- Cuts the hole ahead of a soil auger whose flights are 52 mm in diameter, in sand, clay and gravel.
- Datum: the point on the auger's axis where the blade's two lower edges meet before they are ground.
- Holder: a round steel point, 22 in diameter, with a slot 4.2 wide right across it. The slot opens 13 above the datum and ends 24 above it. A 4 mm pin crosses the slot at a height of 19.
- Turns clockwise, seen from above, at 150 rpm; 6 N m, for moments 12 N m; pushed down with 150 N.
- After drilling it is drawn up into a tube of 64 mm bore.
- It gets blunt, so students must be able to change it.
- Two a year, plus spares.

The hole must be a little wider than the flights, or they rub and jam. The blade is 54 mm wide, 1 mm more on each side, and still has 5 mm to spare in the tube.

It is laser-cut from 4 mm stainless steel 420, then hardened, since gravel blunts soft steel, and the lips are ground last. They rise to 12 mm above the datum at the outer edge. Each is ground to 50° back from its leading face, on opposite sides for the one direction of turning. This takes 1.8 mm off the tip and leaves a level chisel edge there, 9 mm long, which enters 10 mm ahead of the outer corners and centres the cut.

The worst case is a stone at one outer corner: 12 N m / 0.027 m = 444 N, 16 mm outside the holder. That is 7.1 N m on a section of about 17 × 4 mm, or 160 MPa.

The top edge, 24 mm up, meets the slot's end and takes the thrust. The slot's walls take the torque. The pin, in a 4.2 mm hole, only keeps the blade in and drives out for a change.

The model, in FreeCAD:

```python
"""Auger blade."""

import math

import FreeCAD as App
import Part
from FreeCAD import Vector

Z = Vector(0, 0, 1)


def sin(degrees):
    return math.sin(math.radians(degrees))


def cos(degrees):
    return math.cos(math.radians(degrees))


BIT_Z = 92
BIT_W = 54
BIT_H = 24
BIT_T = 4
BIT_RISE = 12
BIT_BEVEL = 50
BIT_PIN = 111


def make_auger_blade():
    """The lower edges meet at the origin before they are ground, and y points up; each lip is ground back from the face that leads."""
    blade = Part.makeBox(BIT_W, BIT_H, BIT_T, Vector(-BIT_W / 2, 0, 0))
    corners = [
        e for e in blade.Edges
        if e.BoundBox.ZLength > BIT_T / 2 and abs(e.CenterOfMass.y - BIT_H) < 0.01
    ]
    blade = blade.makeFillet(2, corners)

    size = 2 * BIT_W
    for s, z in ((1, BIT_T), (-1, 0)):
        outward = Vector(s * BIT_RISE, -BIT_W / 2, 0).normalize()
        normal = outward * sin(BIT_BEVEL) - Z * (s * cos(BIT_BEVEL))
        waste = Part.makeBox(size, size, size, Vector(-size / 2, -size / 2, 0))
        waste.Placement = App.Placement(Vector(0, 0, z), App.Rotation(Z, normal))
        blade = blade.cut(waste)

    blade = blade.cut(Part.makeCylinder(4.2 / 2, BIT_T, Vector(0, BIT_PIN - BIT_Z, 0)))
    return blade.removeSplitter()


result = make_auger_blade()
Part.show(result)
```
